The on/off key of a toy aircraft passes a finger's push through the roof to a small switch on the circuit board.

Heights are from the top of the switch's plunger, on its axis:

- Plunger: 2.5 mm across, travel 0.25 mm. The switch body's top is at −4.0 mm.
- Roof: a round hole 7.3 mm across, its inner rim at +9.0 mm, its outer surface at +11.5 mm.
- The key must be felt by a fingertip, yet not stand more than 1 mm out of the roof.
- It goes onto the switch before the roof is fitted, and has to stand upright by itself until then.
- Once the roof is on, it can't fall out, and the roof must not press it.
- Indoor and outdoor use, finger force only.
- Quantity: 100,000 a year.

Standing alone on a 2.5 mm plunger is the awkward demand. The stem therefore ends in a cup, 2.56 mm in bore and 3.2 mm deep, with a flared mouth. It slips over the plunger and keeps the key upright. Pressed fully, the cup's mouth still clears the switch body by 0.55 mm.

The key is injection moulded in ABS. Its head is 7 mm across, 0.15 mm clear of the hole all round, with 1° of draft and a 0.5 mm rounded edge. It ends at +12.0 mm, so it stands 0.5 mm out of the roof.

A 9 mm flange, 1 mm thick, keeps it in. The flange's top lies at +8.6 mm, which leaves 0.4 mm under the roof's inner rim, so the closed roof doesn't hold the switch down or pull on it. A thin core runs up from the cup into the head to lighten the thick middle, and leaves 1.6 mm under the fingertip.

The part in build123d (millimetres):

```python
"""Power button. Its stem has a cup that sits over the switch's plunger and keeps it upright until the roof is on. It has play under the roof, and is kept in by its flange. The plunger's axis is the z axis, and its top lies at z = 43."""

import math
from build123d import *

DRAFT = 1.0
RIB_DRAFT = 0.6
BUTTON_D = 7
BUTTON_TOP = 55
BUTTON_FLANGE = 51.6
SWITCH_H, SWITCH_D, BUTTON_CUP = 7, 2.5, 3.2
MOTOR_H = 10.5
BASE_D = 15.2
BASE_T = 2.5
MOTOR_PCD = 10
BEARING_D = 4
BEARING_W = 1.2
BEARING_Z = (0.4, 6.2)
BOARD_T, BOARD_Z = 1.0, 35


def rect(x0, x1, y0, y1, r=0):
    return [(x0, y0, r), (x1, y0, r), (x1, y1, r), (x0, y1, r)]


def outline(points, inset=0.0, z=0.0):
    """A closed wire through corners (x, y) or (x, y, radius), drawn inward by inset."""
    spots = [Vector(p[0], p[1], z) for p in points]
    turn = math.copysign(1, sum(a.cross(b).Z for a, b in zip(spots, spots[1:] + spots[:1])))
    bends = []
    for k, p in enumerate(points):
        a, b = (spots[k] - spots[k - 1]).normalized(), (spots[(k + 1) % len(spots)] - spots[k]).normalized()
        corner = spots[k] + Vector(0, 0, turn).cross(a + b) * (inset / (1 + a.dot(b)))
        if len(p) > 2 and p[2]:
            r, half = max(p[2] - inset * turn * math.copysign(1, a.cross(b).Z), 0.2), math.acos(a.dot(b)) / 2
            bends.append((corner - a * r * math.tan(half), corner + (b - a).normalized() * r * (1 / math.cos(half) - 1), corner + b * r * math.tan(half)))
        else:
            bends.append((corner,))
    edges = []
    for bend, following in zip(bends, bends[1:] + bends[:1]):
        if len(bend) > 1:
            edges.append(Edge.make_three_point_arc(*bend))
        edges.append(Edge.make_line(bend[-1], following[0]))
    return Wire(edges)


def lean(height, draft):
    return abs(height) * math.tan(math.radians(draft))


def ruled(sections):
    """A solid through like outlines, straight from each to the next. Flat flanks come out as planes and drafted corners as cones."""
    faces = [Face(sections[0]), Face(sections[-1])]
    for near, far in zip(sections, sections[1:]):
        for a, b in zip(near.edges(), far.edges()):
            p, q, r, s = a @ 0, a @ 1, b @ 1, b @ 0
            flat = a.geom_type == GeomType.LINE and abs((q - p).cross(s - p).normalized().dot(r - p)) < 1e-7
            faces.append(Face(Wire.make_polygon([p, q, r, s])) if flat else Shell.make_loft([Wire(a), Wire(b)], ruled=True).face())
    return Solid(Shell(faces))


class Prism(BasePartObject):
    """An outline extruded from z0 to z1 on the plane at. It narrows toward z1 by its draft, or blends into the outline top."""

    def __init__(self, points, z0, z1, draft=0.0, inset=0.0, top=None, at=Plane.XY, mode=Mode.ADD):
        base = outline(points, inset, z0)
        if draft or top:
            solid = ruled([base, outline(top or points, inset + lean(z1 - z0, draft), z1)])
        else:
            solid = Solid.extrude(Face(base), (0, 0, z1 - z0))
        super().__init__(solid.moved(at.location), mode=mode)


class Peg(BasePartObject):
    """A round boss or hole, d across at z0, that narrows toward z1 by its draft or to the diameter tip."""

    def __init__(self, d, z0, z1, centre=(0, 0), draft=RIB_DRAFT, tip=None, at=Plane.XY, mode=Mode.ADD):
        base = Plane((*centre, z0), x_dir=(0.6, 0.8, 0), z_dir=(0, 0, z1 - z0))
        tip = tip or d - 2 * lean(z1 - z0, draft)
        solid = Solid.make_cylinder(d / 2, abs(z1 - z0), base) if tip == d else Solid.make_cone(d / 2, tip / 2, abs(z1 - z0), base)
        super().__init__(solid.moved(at.location), mode=mode)


SWITCH_TOP = BOARD_Z + BOARD_T + SWITCH_H


def make_motor_base():
    """Base of one of the aircraft's motors, with its bearing tube. It is no part of the key."""
    with BuildPart() as part:
        Peg(BASE_D, 0, BASE_T, draft=0)
        Peg(BEARING_D + 1, 0, BEARING_Z[1] + BEARING_W, draft=0)
        Peg(BEARING_D, -1, MOTOR_H, draft=0, mode=Mode.SUBTRACT)
        with PolarLocations(MOTOR_PCD / 2, 3):
            Peg(1.6, -1, BASE_T + 1, draft=0, mode=Mode.SUBTRACT)
        with PolarLocations(5.4, 3, start_angle=60):
            Prism(rect(-1.8, 1.2, -1.8, 1.8, 0.9), -1, BASE_T + 1, mode=Mode.SUBTRACT)
    return part.part


base = make_motor_base()

mouth = SWITCH_TOP - BUTTON_CUP
with BuildPart() as part:
    Peg(BUTTON_D, BUTTON_FLANGE, BUTTON_TOP, draft=DRAFT)
    fillet(part.edges().sort_by(Axis.Z)[-1], 0.5)
    Peg(BUTTON_D + 2, BUTTON_FLANGE, BUTTON_FLANGE - 1, draft=0)
    Peg(SWITCH_D + 2.2, BUTTON_FLANGE - 1, mouth)
    Peg(SWITCH_D + 0.06, SWITCH_TOP, mouth - 1, draft=0, mode=Mode.SUBTRACT)
    Peg(SWITCH_D + 0.6, mouth, mouth + 0.3, tip=SWITCH_D, mode=Mode.SUBTRACT)
    Peg(1.7, SWITCH_TOP - 0.1, BUTTON_TOP - 1.6, mode=Mode.SUBTRACT)

result = part.part
```
